This part carries the charger on the wall and closes the back of its sealed room against water jets and 20 J knocks, at −25 to +50 °C. We need 30,000 a year. X and Y run from the housing's centre, Z from the wall.

Four 5 mm wall screws sit at X ±55, Y 60.5 and −84.5. The supply enters by a 25 mm hole at Y −72, or from below. The front, an oval of 201 × 305 mm, meets it at Z 46.5 below Y −85, rising straight to Z 75 at Y 117. M5 bolts hold it at (±78.5, 90) and (±69, −114). The front's groove, 4.5 mm deep, holds a 4.4 mm sponge and passes 11 mm inside the bolt centres.

A plug pair, 32 × 66 × 24 mm, lies at (−60, −5.5). A clip 26 mm wide holds down its middle, which is 15 mm high. The clip slides 10 mm along X on a post at (−23.8, −5.5), under a 2.9 mm screw, and latches behind a catch. A supply cable from below is clamped at (20, −107) by a bridge with two 3.5 mm screws, 28 mm apart.

The fascia, a cover over the front, has seven hooks 12 mm wide, which reach 3 mm past the seam toward the wall, 3.2 mm inside the oval. A tamper magnet, 4 mm across and 3 mm high, sits at (30, 124) with its top at Z 89; (43, 119) is a second place for one. The wound lead hangs on this part with 30 N.

Seam, bolts and wall screws are given; sealing, wiring room and a place for the lead are left to solve. I injection mould it in flame-retardant PC, 3 mm thick, which is tough in the cold and needs no earthing.

The shell narrows to 164 mm at the wall, and the lead winds round that waist. A tongue 1.6 mm wide stands 1.8 mm over the seam and squeezes the sponge by 1.7 mm, or 39%. The bolt bosses end 1 mm under the seam and have 6 mm holes for brass inserts. Two notches, 6 × 3 mm, drain the channel outside the tongue.

The rear hole sits in a panel set 3 mm in, so a grommet's flange clears the wall. Underneath, two 36 mm gland seats with drill centres stay closed until needed. Ribs 4 mm high at the plug pair's ends keep it from parting.

The model, in CadQuery:

```python
"""Base."""

import math
import cadquery as cq

HALF_W, HALF_H, DEPTH, FULL = 100.5, 152.5, 115, 2.8  # FULL: exponent of the oval outline
SEAM_LOW = 46.5
SEAM_HIGH = 75
KNEE_LOW = -85
KNEE_HIGH = 117
BASE_WALL = 3
DRAFT = 0.6
SHUT_OFF = 3
COVE, ROOT = 1.2, 0.6  # inside radii between walls, and at the roots of ribs and grooves
BASE_ROWS = [  # half width, top, bottom, fullness of the top, Z at the low knee, Z at the high knee
    (82, 95.5, -148, 3.7, 0, 0),
    (83.5, 97, -148.9, 3.7, 9, 20),
    (85, 102, -149.8, 3.55, 18, 40),
    (86, 112, -150.6, 3.25, 25.5, 56.5),
    (90, 126, -150.8, 2.95, 27, 63.5),
    (95.5, 142, -150.9, 2.9, 28, 65),
    (99.5, 151, -151.4, FULL, 32, 68),
    (100.4, 152.4, -152.3, FULL, 42, 73),
    (100.7, 152.7, -152.8, FULL, 58, 82),
    (101.5, 153.5, -153.5, FULL, 90, 90)]
UNDERSIDE = [(-130.5, 0), (-136.5, 26), (-139, 50)]  # Y, Z along the base's lower edge
ENTRY_W, ENTRY_DRAFT, HORN_Y = 92, 2, -97  # the flat for bottom glands, between the horns; where these begin
SEAL_INSET, SEAL_BOTTOM, SIDE_R, CORNER_R, DETOUR = 10, -130.5, 550, 75, 11
TONGUE = 1.8
DRAIN_X, DRAIN_W, DRAIN_H = 54, 6, 3  # outlets of the channel between the two rims
UPPER_BOLT = (78.5, 90)
LOWER_BOLT = (69, -114)
BOLT_BOSS = 11
INSERT_D, INSERT_L = 6, 8
FIXING_X, FIXING_Y, FIXING_MID = 110, 145, -12
REAR_ENTRY, REAR_HOLE, REAR_RECESS, REAR_PANEL = (0, -72), 25, 3, 2.3  # the panel spreads the grommet's 2 mm groove
ENTRY_X, ENTRY_Z, ENTRY_SEAT = 20, 23, 36
PAIR_X = -60
PAIR_Y = -5.5
PAIR_W = 32
PAIR_L = 66
WAIST_H = 15
PAIR_RIBS = (-29, -7.5, 0, 7.5, 29)
CLIP_L = 32
CLIP_W = 26
CLIP_H = 9
CLIP_WALL = 2
CLIP_POST = 20
LATCH_W = 14
LATCH_T = 2.4
LATCH_TOOTH = 22
GRIP_PITCH = 28
GRIP_PILOT = 2.7
SUPPLY_GRIP = (ENTRY_X, -107, 22)
TAMPER_POSTS = [(30, 124), (43, 119)]
TAMPER_Z = 89
HOOK_ANGLES = (-40, 14, 52, 90, 128, 166, 220)
HOOK_W = 12
HOOK_INSET = 3.2
HOOK_L = 3
PILOT = 2.4  # for 2.9 mm thread-forming screws


def pos(x=0, y=0, z=0, turn=0):
    """A place, turned about Z."""
    return cq.Location((x, y, z), (0, 0, 1), turn)


AT_PAIR = pos(PAIR_X, PAIR_Y, BASE_WALL)
AT_CLIP = AT_PAIR * pos(PAIR_W / 2 + 0.2)
BOLTS = [(side * x, y) for x, y in (UPPER_BOLT, LOWER_BOLT) for side in (-1, 1)]
FIXINGS = [pos(i * FIXING_X / 2, FIXING_MID + j * FIXING_Y / 2, turn=90 * (i != j)) for i in (-1, 1) for j in (-1, 1)]
GRIP_HOLES = [pos(side * GRIP_PITCH / 2) for side in (-1, 1)]


def tan(degrees):
    return math.tan(math.radians(degrees))


def at(places, shape):
    """Copies of a shape, one at each place."""
    return cq.Workplane(obj=cq.Compound.makeCompound([shape.val().moved(place) for place in places]))


def post(d, root, tip, draft=DRAFT):
    """A round boss or hole along Z, d across at its tip and wider toward its root."""
    length, start, way = abs(tip - root), cq.Vector(0, 0, root), cq.Vector(0, 0, tip - root)
    return cq.Workplane(obj=cq.Solid.makeCone(d / 2 + length * tan(draft), d / 2, length, start, way) if draft
                        else cq.Solid.makeCylinder(d / 2, length, start, way))


def rib(dx, dy, root, tip, draft=DRAFT):
    """A square rib or pocket along Z, dx by dy at its tip and wider toward its root."""
    length = abs(tip - root)
    more = 2 * length * tan(draft)
    plane = cq.Plane(origin=(0, 0, root), xDir=(1, 0, 0), normal=(0, 0, tip - root))
    return cq.Workplane(plane).rect(dx + more, dy + more).extrude(length, taper=draft)


def pad(outline, height, draft=0):
    """An outline, raised to a height with draft."""
    return cq.Workplane("XY").add(outline).toPending().extrude(height, taper=draft)


def prism(points, width=400):
    return cq.Workplane("YZ", origin=(-width / 2, 0, 0)).polyline(points).close().extrude(width)


def rise(y, blend=0):
    """0 below the low knee, 1 above the high one."""
    return 0.5 + (math.hypot(y - KNEE_LOW, blend) - math.hypot(y - KNEE_HIGH, blend)) / (2 * (KNEE_HIGH - KNEE_LOW))


def seam(y):
    return SEAM_LOW + (SEAM_HIGH - SEAM_LOW) * rise(y)


def behind(lift=0):
    """All that lies on the wall's side of the seam, lifted by so much."""
    return prism([(-250, -100), (250, -100), *[(y, seam(y) + lift) for y in (250, KNEE_HIGH, KNEE_LOW, -250)]])


def oval(angle, half=HALF_W, top=HALF_H, bottom=-HALF_H, full=FULL, low=0, high=0):
    """A point of the outline that one row describes."""
    c, s = math.cos(math.radians(angle)), math.sin(math.radians(angle))
    n, reach = (full, top) if s > 0 else (FULL, -bottom)
    r = (abs(c) ** n + abs(s) ** n) ** (-1 / n)
    y = reach * r * s
    return cq.Vector(half * r * c, y, low + (high - low) * rise(y, 8))


def ring(points):
    """A closed curve from the bottom round by the right, in two halves."""
    mid, step = len(points) // 2, lambda k: (points[k + 1] - points[k - 1]) * 0.5
    return cq.Wire.assembleEdges([
        cq.Edge.makeSpline((points * 2)[a:a + mid + 1], tangents=[step(a), step(b)],
                           parameters=list(range(mid + 1)), scale=False)
        for a, b in ((0, mid), (mid, 0))])


def skin(rows, wall=0):
    """The smooth solid that rows describe, their corners rounded off; with wall, the room inside it."""
    rows = [[p + (q - p) * k / 4 for p, q in zip(a, b)] for a, b in zip(rows, rows[1:]) for k in range(4)] + rows[-1:]
    for _ in range(3):
        rows = [rows[0], *([(p + 2 * q + r) / 4 for p, q, r in zip(*three)] for three in zip(rows, rows[1:], rows[2:])), rows[-1]]
    grid, rings = [[oval(a, *row) for a in range(-90, 270, 6)] for row in rows], []
    for before, here, after in zip([grid[0], *grid], grid, [*grid[1:], grid[-1]]):
        points = [p - ((here * 2)[j + 1] - here[j - 1]).cross(after[j] - before[j]).normalized() * wall for j, p in enumerate(here)]
        end = here is before or here is after
        rings.append(ring([cq.Vector(p.x, p.y, points[0].z) for p in points] if end else points))
    return cq.Workplane(obj=cq.Solid.makeLoft(rings))


def plan(inset, corner=8):
    """The line of the seal, which passes inside the lid bolts, moved in by inset."""
    half, top, detour = HALF_W - SEAL_INSET - corner, HALF_H - SEAL_INSET - corner, DETOUR + corner
    outline = cq.Sketch().rect(2 * HALF_W, 2 * top)
    for side in (-1, 1):
        outline = outline.push([pos(side * (SIDE_R - corner - half), turn=90)]).circle(SIDE_R - corner, mode="i").reset()
    square = cq.Face.makePlane(100, 100)
    notch = square.fillet2D(detour, square.Vertices()).outerWire()
    outline = (
        outline.vertices().fillet(CORNER_R - corner).reset()
        .push([(0, SEAL_BOTTOM + corner - 50)]).rect(200, 100, mode="s").reset()
        .push([pos(x, y, turn=180 * (x < 0)) for x, y in BOLTS[:2]]).circle(detour, mode="s").reset()
        .push([(x + math.copysign(50 - detour, x), y + detour - 50) for x, y in BOLTS[2:]]).face(notch, mode="s").reset()
    )
    return outline.wires().val().offset2D(corner - inset)[0]


def band(width, low, high):
    """A strip along the seal, between two heights over the seam."""
    strip = pad(plan(-width / 2), DEPTH).cut(pad(plan(width / 2), DEPTH))
    return strip.intersect(behind(high)).cut(behind(low))


def hook_places():
    """On the seam, at each hook's outer face, with X pointing outward."""
    for angle in HOOK_ANGLES:
        p, way = oval(angle), oval(angle + 1) - oval(angle - 1)
        plane = cq.Plane(origin=(p.x, p.y, seam(p.y)), xDir=(way.y, -way.x, 0), normal=(0, 0, 1))
        yield cq.Location(plane) * pos(-HOOK_INSET)


def bolt_places():
    """Where the bosses of base and body meet."""
    return [pos(x, y, round(seam(y) - 1, 1)) for x, y in BOLTS]


def entry_marks():
    """The two bottom entries: a seat for a gland, and a centre for the installer's drill."""
    y = UNDERSIDE[0][0] + 0.3
    places = [cq.Location((side * ENTRY_X, y - ENTRY_Z * tan(ENTRY_DRAFT), ENTRY_Z), (1, 0, 0), ENTRY_DRAFT - 90)
              for side in (-1, 1)]
    return at(places, post(ENTRY_SEAT, -1, 0.5, 10).union(post(1, 0.5, 1.7, 55)))


def drains():
    """A notch in the rim under each horn, where the outer channel is lowest."""
    return at([pos(side * DRAIN_X, UNDERSIDE[-1][0]) for side in (-1, 1)],
              rib(DRAIN_W, 3 * BASE_WALL, SEAM_LOW + 1, SEAM_LOW - DRAIN_H, SHUT_OFF))


def trim(wall):
    """What is cut away under the base: its slanted foot, and the bay between the horns."""
    y = UNDERSIDE[0][0] + wall
    waste = prism([(y + 0.4, -1), (y + 0.4 - 60 * tan(ENTRY_DRAFT), 59), (-180, 59), (-180, -1)])
    if wall:  # the cove between this wall and the floor
        waste = waste.union(cq.Workplane("XY").box(400, 300, 2 * wall - 0.1))
        waste = waste.edges(cq.selectors.NearestToPointSelector((0, y, wall))).fillet(wall / 2)
    waste = waste.intersect(rib(ENTRY_W + 2 * wall, 400, -2, 60, ENTRY_DRAFT))
    return waste.union(prism([(y + 0.2, -1), *[(v + wall, z) for v, z in UNDERSIDE[1:]], (-170, 50), (-170, -1)]))


def rim_root(space):
    """Where the inner rim stands on the shell."""
    return (
        space.faces().filter(lambda f: abs(abs(f.normalAt().z) - tan(DRAFT)) < 0.002)
        .edges().filter(lambda e: abs(e.tangentAt(0.5).z) < 0.999 and e.positionAt(0.5).z < seam(e.positionAt(0.5).y))
    )


hollow = skin(BASE_ROWS, BASE_WALL).cut(cq.Workplane("XY").box(400, 400, 2 * BASE_WALL))
hollow = hollow.faces("<Z").edges().fillet(BASE_WALL / 2).intersect(behind(1))
inner_rim = pad(plan(-1.8), SEAM_HIGH + 5, DRAFT).cut(pad(plan(1.8), SEAM_HIGH + 5, -DRAFT))
hollow = hollow.cut(inner_rim)
drain, tub = [cq.Workplane(obj=s) for s in sorted(hollow.solids().vals(), key=lambda s: s.Volume())]
horn_side = cq.Workplane("XY", origin=(0, HORN_Y - 100, 0)).box(400, 200, 400)
horns, drain = drain.intersect(horn_side), drain.cut(horn_side)

inside = at(bolt_places(), post(BOLT_BOSS, -45, 0).cut(post(INSERT_D - 1.5, 0, -45)))
inside.add(at([AT_PAIR * pos(-PAIR_W / 2 - 5.3, y) for y in PAIR_RIBS],
              rib(10, 1.5, -1, WAIST_H)))  # side ribs for the supply connector
inside.add(trim(BASE_WALL))
tub = rim_root(tub).fillet(COVE).cut(inside)
channel = rim_root(drain).fillet(ROOT).union(horns, glue=True).cut(inside)
room = cq.Compound.makeCompound(tub.solids().vals() + channel.solids().vals())

tamper_post = (
    post(8, SEAM_LOW, SEAM_HIGH)
    .union(post(7, SEAM_HIGH, TAMPER_Z))
    .cut(post(4.1, TAMPER_Z, TAMPER_Z - 3, 0))
    .cut(post(2.6, TAMPER_Z, SEAM_LOW))
    .union(at([pos(turn=-20) * pos(y=-6.5)], rib(1.3, 7, SEAM_LOW, SEAM_HIGH - 1)))
)
tamper_posts = at([pos(x, y) for x, y in TAMPER_POSTS], tamper_post).intersect(skin(BASE_ROWS, BASE_WALL / 2))

base = skin(BASE_ROWS).intersect(behind()).cut(trim(0)).cut(room)
raised = cq.Workplane("XY").add(band(1.6, -1, TONGUE)).add(tamper_posts)
sunk = cq.Workplane("XY").add(at(bolt_places(), post(INSERT_D, 0, -INSERT_L - 0.5, 0)))
sunk.add(at([place * pos(0.1) for place in hook_places()],
            rib(2, HOOK_W + 1, 2, -HOOK_L - 0.5, 3)))  # room for the fascia's hooks

# wall fixings: a rim, a seat for the sealing washer, the slot
raised.add(at(FIXINGS, cq.Workplane("XY", origin=(0, 0, BASE_WALL)).slot2D(25, 21).extrude(5.5 - BASE_WALL)))
sunk.add(at(FIXINGS, cq.Workplane("XY", origin=(0, 0, BASE_WALL)).slot2D(21, 17).extrude(6 - BASE_WALL)))
sunk.add(at(FIXINGS, cq.Workplane("XY").slot2D(9.5, 5.5).extrude(6)))

rear = [pos(*REAR_ENTRY)]
raised.add(at(rear, post(39, BASE_WALL, REAR_RECESS + REAR_PANEL, 30)))
sunk.add(at(rear, post(34, 0, REAR_RECESS, 20)))
sunk.add(at(rear, post(REAR_HOLE, 0, 10, 0)))
sunk.add(entry_marks()).add(drains())
raised.add(at([AT_PAIR * pos(-2, side * (PAIR_L / 2 + 1.2)) for side in (-1, 1)],
              rib(28, 1.6, 0, 4)))  # end ribs for the supply connector

# the clip's post, rails and catch
clip_post = [AT_CLIP * pos(CLIP_POST)]
raised.add(at(clip_post, post(6.4, 0, CLIP_H + 0.2)))
sunk.add(at(clip_post, post(PILOT, CLIP_H + 1, -0.3, 0)))
raised.add(at([AT_CLIP * pos(CLIP_L - 4, side * (CLIP_W / 2 - CLIP_WALL - 1.1)) for side in (-1, 1)],
              rib(28, 1.6, 0, 5)))
raised.add(at([AT_CLIP * pos(CLIP_L + LATCH_TOOTH + 1.2)], rib(1.8, LATCH_W, 0, CLIP_H - LATCH_T - 0.3)))

# for a supply from below; idle with one out of the wall
at_grip = pos(*SUPPLY_GRIP[:2])
grip_posts = [at_grip * hole for hole in GRIP_HOLES]
raised.add(at([at_grip * pos(y=y) for y in (-2.5, 2.5)], rib(GRIP_PITCH, 1.5, BASE_WALL, SUPPLY_GRIP[2] - 6)))
raised.add(at(grip_posts, post(7.5, BASE_WALL, SUPPLY_GRIP[2])))
sunk.add(at(grip_posts, post(GRIP_PILOT, SUPPLY_GRIP[2], BASE_WALL - 0.3, 0.5)))

result = base.union(raised).cut(sunk)
```
